A hand plunger knocks the dust off the filter in our blast cabinet's collector. Please design the guide that carries it through the collector's wall, a 1 mm steel drum of 250 mm outside diameter with a 16.1 mm hole.

All distances are from the drum's outer face, along the hole's axis. The plunger's rod is 7.9 mm in diameter. At rest, the back of its 19 mm pad must be stopped 25 mm inside, and the underside of its knob, 16 mm across, is 52 mm outside. Between guide and knob goes a spring, 12 mm in outside diameter and 45 mm long at rest. It pushes with 9 N then and gains 1 N per mm.

The pad meets the filter after 21 mm. The knob must be stopped 2 mm later, however hard it's hit, or the filter gets crushed. Dust inside, room air outside. One per collector, 3,000 a year.

The guide has three tasks: keep the rod straight, hold the spring, and stop the plunger at both ends of its travel. One turned piece does them all. It is welded to a thin steel drum, so I use plain mild steel; free-cutting steel welds badly.

A 16 mm barrel goes through the hole and ends 25 mm inside, where the pad comes to rest on it. A 20 mm collar lands on the drum's outer face and sets that depth. The 8 mm bore guides the rod over 32 mm, four times its diameter, with 0.1 mm of clearance.

Outside, the bore opens into a 13 mm cup for the spring. Its floor is 7 mm from the drum, which gives the spring its 45 mm. The cup is 22 mm deep, and its rim catches the knob after 23 mm, so the blow goes into the rim and not the filter.

Powder coating follows welding, with the bore masked so that the rod still slides.

The part in FreeCAD (millimetres):

```python
"""Plunger bush. The spring sits in its cup, and the knob lands on its rim just after the pad has struck the filter.
z = 0 is its inner end, 25 mm inside the drum's outer face, and z points out of the drum."""

import FreeCAD as App
import Part
from FreeCAD import Vector

COLLECTOR_R = 125
FILTER_D = 150
PLUNGER_D = 8
PLUNGER_STROKE = 21
PLUNGER_PAD = 4
BUSH_D, BUSH_COLLAR_D, BUSH_LENGTH, BUSH_CUP, PLUNGER_KNOCK = 16, 20, 32, 13, 2
PLUNGER_SPRING = dict(wire=1.1, outer=12, active_coils=10, free_length=54, fitted_length=45)
PLUNGER_SHOULDER = BUSH_LENGTH + PLUNGER_SPRING["fitted_length"]
BUSH_RIM = PLUNGER_SHOULDER - PLUNGER_STROKE - PLUNGER_KNOCK


def boss(diameter, start, end):
    return Part.makeCylinder(diameter / 2, end - start, Vector(0, 0, start))


collar = COLLECTOR_R - (FILTER_D / 2 + PLUNGER_STROKE + PLUNGER_PAD)
bush = boss(BUSH_D, 0, collar)
bush = bush.fuse(boss(BUSH_COLLAR_D, collar, BUSH_RIM)).removeSplitter()
bush = bush.makeChamfer(1, [e for e in bush.Edges if e.CenterOfMass.z < 0.01])
bush = bush.cut(boss(PLUNGER_D, 0, BUSH_LENGTH))
bush = bush.cut(boss(BUSH_CUP, BUSH_LENGTH, BUSH_RIM))

result = bush
Part.show(result)
```
